- Presses a friction plug against a shaft so that a hand-moved arm doesn't drift. It is set from outside and then locked.
- The same piece serves two joints. Distances are from the shaft's axis.
- Hub wall, threaded M30 × 1.5: from 43 or 33 mm out to a flat at 51.5, where a 7 mm lock nut sits.
- Shaft surface: 29.5 or 22 mm.
- Plug: 22.5 mm across, 13 long.
- Behind it: disc springs, 22.5 mm across, 10.7 or 12 mm high as set.
- Spring force: 590 or 1,330 N.
- Dry indoor use. It may stand out to 75 mm.
- 240 a year.

One hollow screw can hold plug and springs together and adjust them at the same time. Its 22.7 mm bore is 21 mm deep. With the springs in, 9 to 10 mm of that is left to guide the plug, and the rim still stays 2.7 mm or more off the shaft.

Overall length is 35 mm. In the two joints the outer end comes to 67 and 61 mm, past the lock nut's face at 58.5 in both, so the screw can be held while the nut is tightened. Two 5 mm holes for a pin spanner do that without a head, which would not pass through the nut.

The floor is 14 mm thick and the spanner holes take 6 of it. At 1,330 N stress is no issue, so I use free-cutting steel for a quick turned part, zinc-plated.

CAD program (CadQuery, mm):

```python
"""Brake screw. z = 0 is its open rim, 32.2 or 26 mm from the shaft's axis as set; z runs outward to the spanner holes."""

import cadquery as cq

M30F_D = 30
BRAKE_L = 35
BRAKE_BORE = 22.7
BRAKE_BORE_L = 21
SPANNER_PCD = 18
SPANNER_D = 5
SPANNER_DEPTH = 6

BRAKE_SCREW = [(0, BRAKE_BORE_L), (BRAKE_BORE / 2, BRAKE_BORE_L), (BRAKE_BORE / 2, 0.5), (BRAKE_BORE / 2 + 0.5, 0), (M30F_D / 2 - 1, 0),
               (M30F_D / 2, 1), (M30F_D / 2, BRAKE_L - 1), (M30F_D / 2 - 1, BRAKE_L), (0, BRAKE_L)]
SPANNER_HOLES = [(side * SPANNER_PCD / 2, 0) for side in (1, -1)]

result = (
    cq.Workplane("XZ")
    .polyline(BRAKE_SCREW)
    .close()
    .revolve(360, (0, 0), (0, 1))
    .copyWorkplane(cq.Workplane("XY", origin=(0, 0, BRAKE_L)))
    .pushPoints(SPANNER_HOLES)
    .hole(SPANNER_D, SPANNER_DEPTH)
)
```
